- Joins a fitter's wire to a transformer's winding, inside a spring clamp.
- Datum: the pole's middle plane, x = 0; y = 0 at the back of the terminal, positive outward; z = 0 at its seat.
- A leaf spring, 5.7 mm wide, presses the wire outward on a face at y = 19.8 and supports itself on a face at y = 4.7, with up to 27 N. A lug on its heel, 1.3 mm high, must hook under metal at the back. The plastic round it should carry none of this force.
- Room: 6 mm wide, y = 3.7 to 20.8, z = −6.8 to −0.1, with a slot 4.2 mm wide going down at y = 14.4.
- Winding ends come up from below, one or two per pole, 0.4 to 0.53 mm thick. They are soldered from below, clear of plastic fingers that end at y = 12.3 with tops at z = −17.
- 0.78 A continuous, 10 A on a short circuit.
- 160,000 a year.

The spring's two forces are equal and opposite, so one folded strip can take both. A side wall ties the contact face to the back flange, forming a cage open on one side for the spring. Copper ETP, 0.91 mm thick, is cut and folded in a progressive die, then tinned for contact and soldering.

The weakest flange is 5.1 mm high, above the notch for the spring's lug. 27 N at the middle of the grooves, 3.4 mm from the middle of the wall's thickness, gives about 130 MPa, against some 200 MPa for half-hard copper. Two coined grooves, 0.2 mm deep, key the wire.

A 3.2 mm tail is cranked to the pole's middle and runs down outside the fingers. It ends in a hook whose notch, 1.3 mm wide and 1.6 mm deep, opens away from the coil, so a pull seats the lead. Two leads fit, one from each side. Beside the notch 1.5 mm² of copper remains, ample for 0.78 A.

The model, in build123d:

```python
"""Current bar."""

from build123d import *

BAR_T, BAR_R, BAR_W, BAR_BACK, BAR_FACE, BAR_TOP, BAR_FLOOR = 0.91, 0.8, 5.8, 4.7, 19.8, -0.2, -6.8
CAGE_X = (BAR_T - BAR_W) / 2
CAGE_PATH = [(BAR_W / 2, BAR_BACK - BAR_T / 2), (CAGE_X, BAR_BACK - BAR_T / 2), (CAGE_X, BAR_FACE + BAR_T / 2), (BAR_W / 2, BAR_FACE + BAR_T / 2)]
CAGE_NOTCH = (BAR_BACK + 2 * BAR_R, BAR_FLOOR + 1.5)
GROOVE_X, GROOVE_Z, GROOVE_L, GROOVE_W, GROOVE_DEPTH = 1, (-2.6, -4.6), 2.4, 0.5, 0.2
TAIL_Y, TAIL_W, TAIL_END, NOTCH_W, NOTCH_UP = 14.4, 3.2, -16.3, 1.3, 2.1  # a hook for two wires, beyond the bobbin's fingers, where the iron reaches it
TAIL_PATH = [(CAGE_X, BAR_FLOOR), (CAGE_X, BAR_FLOOR - 1), (0, BAR_FLOOR - 1 + CAGE_X), (0, TAIL_END)]


def outline(*points):
    """A face within these corners, whichever way round they run."""
    face = Face(Wire.make_polygon(points))
    return face if face.normal_at().Z > 0 else Face(Wire.make_polygon(points[::-1]))


def rect(u0, v0, u1, v1):
    return outline((u0, v0), (u1, v0), (u1, v1), (u0, v1))


def strip(path, thickness, radius):
    """Section of a bent strip, from the corners of its middle line and its inside radius."""
    with BuildSketch() as section:
        with BuildLine():
            FilletPolyline(*path, radius=radius + thickness / 2)
        trace(line_width=thickness)
    return section.sketch


with BuildPart() as bar:
    # cage: a side wall ties the contact face to the flange behind the spring's heel
    with BuildSketch(Plane.XY.offset(BAR_FLOOR)):
        add(strip(CAGE_PATH, BAR_T, BAR_R))
    extrude(amount=BAR_TOP - BAR_FLOOR)
    with Locations([(GROOVE_X, BAR_FACE, z) for z in GROOVE_Z]):  # coined grooves that key the wire
        Box(GROOVE_L, 2 * GROOVE_DEPTH, GROOVE_W, mode=Mode.SUBTRACT)
    # tail, cranked to the middle of the pole
    with BuildSketch(Plane.XZ.offset(-TAIL_Y)):
        add(strip(TAIL_PATH, BAR_T, BAR_R))
    extrude(amount=TAIL_W / 2, both=True)
    # notch for the spring's lug, and open solder hook
    with BuildSketch(Plane.YZ):
        add(rect(0, BAR_FLOOR, *CAGE_NOTCH))
        with Locations((TAIL_Y + TAIL_W / 2, TAIL_END + NOTCH_UP)):
            SlotOverall(TAIL_W, NOTCH_W)
    extrude(amount=BAR_W, both=True, mode=Mode.SUBTRACT)

result = bar.part
```
